This rod links the piston of a prosthetic knee's damper to the eye that pushes on the knee's crank. The faces of piston and eye that it bears on are 71 mm apart. The piston has an M8 x 1.25 thread that offers 13.5 mm beyond its face, and the eye an M6 x 1 thread, 9 mm deep. Between them the rod slides through a lined 10 mm bush, a polyurethane seal and a wiper, 46 mm at each full bend, with its outer end open to dust and damp. It is pushed with up to 6.1 kN and pulled with up to 4.8 kN. From the piston's underside to the eye's pin is 100 mm. Yearly quantity: 1,500.

Pulling decides the strength, since the smaller thread then carries everything. The relief groove behind the M6 stud is 4.7 mm across, so 4.8 kN gives 277 MPa there, well within tempered 42CrMo4. Pushing is easier: shoulders take it, and over 100 mm between pins the Euler load is about 96 kN, so it does not buckle.

The rod is turned in one piece, 90 mm long with its studs. The M8 stud is 11 mm long. The M6 one is 8 mm, 1 mm short of its hole, so the shoulder seats before the stud bottoms. Both have a relief behind the thread for the same reason.

The running surface is ground to 9.92 mm and then hard chromed by 10 µm, which resists damp and wear and leaves 0.06 mm in the bush. A chamfer at the eye's end leads it through the seal.

The model, in build123d:

```python
"""Piston rod."""

from build123d import *

ROD_D = 10
ROD_PLAY = 0.08
ROD_L = 71
EYE_STUD = 8
PISTON_STUD = 11
GROOVE_W = 2
GROOVE_DEPTH = 1.2


def outline(corners, plane=Plane.XY):
    """A sketch through corners (x, y) or (x, y, radius)."""
    with BuildSketch(plane, mode=Mode.PRIVATE) as sketch:
        Polygon(*[corner[:2] for corner in corners], align=None)
        for x, y, radius in (corner for corner in corners if len(corner) == 3):
            fillet(sketch.vertices().sort_by_distance((x, y, 0))[0], radius)
    return sketch.sketch


def turn(corners, mode=Mode.ADD):
    """Revolves a half section of (radius, z) about z."""
    revolve(outline(corners, Plane.XZ), Axis.Z, mode=mode)


def groove(d, z, width=GROOVE_W, depth=GROOVE_DEPTH):
    """A groove round a diameter d, with its middle at z."""
    turn([(d / 2 - depth, z - width / 2), (d / 2 + 1, z - width / 2), (d / 2 + 1, z + width / 2), (d / 2 - depth, z + width / 2)], Mode.SUBTRACT)


r = (ROD_D - ROD_PLAY) / 2
with BuildPart() as rod:
    turn([(0, -PISTON_STUD), (3.2, -PISTON_STUD), (4, 0.8 - PISTON_STUD), (4, 0), (r, 0), (r, ROD_L - 1.5), (r - 0.5, ROD_L), (3, ROD_L),
          (3, ROD_L + EYE_STUD - 0.6), (2.4, ROD_L + EYE_STUD), (0, ROD_L + EYE_STUD)])
    groove(8, -1, 2, 0.8)
    groove(6, ROD_L + 0.75, 1.5, 0.65)

result = rod.part
```
